This rod takes an air cylinder's 1,963 N thrust to the machine, sliding greased through a 20 mm bush and a seal whose free lips measure 19.4 mm; 12,000 are needed a year. Measured from its tip, the customer's rod end needs M16 × 1.5 for 32 mm with a 17 mm spanner grip just behind, and the seal's outermost lip rests at 41 mm when the rod is in. At 277.6 mm a clamped stack with 14 mm bores begins: a 34 mm sleeve, 21.4 mm of piston with a 14 × 1.5 O-ring, and a second 34 mm sleeve whose 14 mm socket is 7.5 mm deep, all held by an M10 × 45 screw that seats at the stack's far end and pulls 16 kN.

The sliding surface is the hard part to make, so it is bought: C45 bar, ground to 20 f7 and hard chromed. Only the ends are turned.

The spanner flats, four at 17 mm and 6 mm long, lie on a 19.2 mm neck. The seal's 19.4 mm lips pass over it and meet only the smooth cone behind, which ends at 39.5 mm, short of the lip's rest position.

The pilot is 13.96 mm in diameter and 61.4 mm long. It enters the last socket by 6 mm and stops 1.5 mm short of its floor, so the screw clamps the stack and not the rod's end.

The M10 thread is 22 mm deep and the screw uses 17. Round it the pilot keeps 74 mm²: 16,000 / 74 = 215 MPa, the highest stress in the rod. The last 3 mm of the tip thread's 32 are a relief, which sees 1,963 / 147 = 13 MPa.

The model, in build123d:

```python
"""Rod."""

from functools import cache
from math import radians, tan
from build123d import *

STROKE = 200
TRAVEL = STROKE + 0.6  # inside the stroke's +2/0 at every tolerance
BODY_L = 106 + STROKE  # L8, between the mounting faces
ROD_D = 20  # MM
ROD_OUT = 37  # WH
TIP_D = 16
TIP_L = 32
FLATS_AF, FLATS_L = 17, 6  # SW
CAP_L = 31
DRAFT = 1
EDGE = 0.3
SPIGOT_L = 8
DRILL_POINT = 140
BARREL_L = BODY_L - 2 * CAP_L
BUMPER_SUNK = 2
BUMPER_PROUD = 1
PISTON_L = BARREL_L - TRAVEL - 2 * (SPIGOT_L + BUMPER_PROUD)
PILOT_D, PILOT_PLAY, PILOT_OVER = 14, 0.04, 6
SPEAR_OUT = 32
SPEAR_L = SPEAR_OUT + BUMPER_SUNK
BOLT_D = 10
BOLT_THREAD_DEPTH, BOLT_DRILL_D, BOLT_DRILL_DEPTH = 22, 8.5, 27
ROD_BAR_D = ROD_D - 0.03  # 20 f7, bought ground and hard chromed
NECK_D, NECK_CHAMFER, NECK_LEAD = 19.2, 1, 1.5  # the flats lie under the rod seal's lips, which meet only the turned cone behind them
TIP_CHAMFER, TIP_RELIEF_D, TIP_RELIEF_W = 1.3, 13.7, 3
ROD_LEAD = 0.5
TIP_X = -ROD_OUT - TIP_L
PISTON_X = CAP_L + SPIGOT_L + BUMPER_PROUD + TRAVEL
FRONT_SEAT_X, REAR_SEAT_X = PISTON_X + BUMPER_SUNK, PISTON_X + PISTON_L - BUMPER_SUNK  # where bumpers and spears bear on the piston
SHOULDER_X = FRONT_SEAT_X - SPEAR_L
PILOT_L = REAR_SEAT_X + PILOT_OVER - SHOULDER_X
ROD_L = SHOULDER_X + PILOT_L - TIP_X


def lean(length, angle=DRAFT):
    return length * tan(radians(angle))


def point_length(d):
    """Length of a drill's point."""
    return lean(d / 2, 90 - DRILL_POINT / 2)


def turned(*outline):
    """A solid of revolution about z, from its outline of (radius, z)."""
    with BuildPart() as solid:
        with BuildSketch(Plane.XZ):
            Polygon(*outline, align=None)
        revolve(axis=Axis.Z)
    return solid.part


def neck_outline():
    """The neck for the spanner flats and the cone behind it, as (radius, z) from the thread's shoulder."""
    neck, end = NECK_D / 2, TIP_L + FLATS_L
    return [(neck - NECK_CHAMFER, TIP_L), (neck, TIP_L + NECK_CHAMFER), (neck, end), (ROD_BAR_D / 2, end + NECK_LEAD)]


@cache
def make_rod():
    """The tip stands on z = 0."""
    r, pilot, shoulder = ROD_BAR_D / 2, (PILOT_D - PILOT_PLAY) / 2, ROD_L - PILOT_L
    relief, drilled = TIP_L - TIP_RELIEF_W, ROD_L - BOLT_DRILL_DEPTH
    with BuildPart() as rod:
        add(turned((0, 0), (TIP_D / 2 - TIP_CHAMFER, 0), (TIP_D / 2, TIP_CHAMFER), (TIP_D / 2, relief), (TIP_RELIEF_D / 2, relief),
                   (TIP_RELIEF_D / 2, TIP_L), *neck_outline(), (r, shoulder - EDGE), (r - EDGE, shoulder),
                   (pilot, shoulder), (pilot, ROD_L - 2 * ROD_LEAD), (pilot - ROD_LEAD, ROD_L), (0, ROD_L)))
        with Locations((0, 0, TIP_L)), PolarLocations(FLATS_AF / 2, 4):
            Box(ROD_D, ROD_D, FLATS_L, align=(Align.MIN, Align.CENTER, Align.MIN), mode=Mode.SUBTRACT)
        add(turned((0, ROD_L), (BOLT_D / 2, ROD_L), (BOLT_D / 2, ROD_L - BOLT_THREAD_DEPTH), (BOLT_DRILL_D / 2, ROD_L - BOLT_THREAD_DEPTH),
                   (BOLT_DRILL_D / 2, drilled), (0, drilled - point_length(BOLT_DRILL_D))), mode=Mode.SUBTRACT)
    return rod.part


result = make_rod()
```
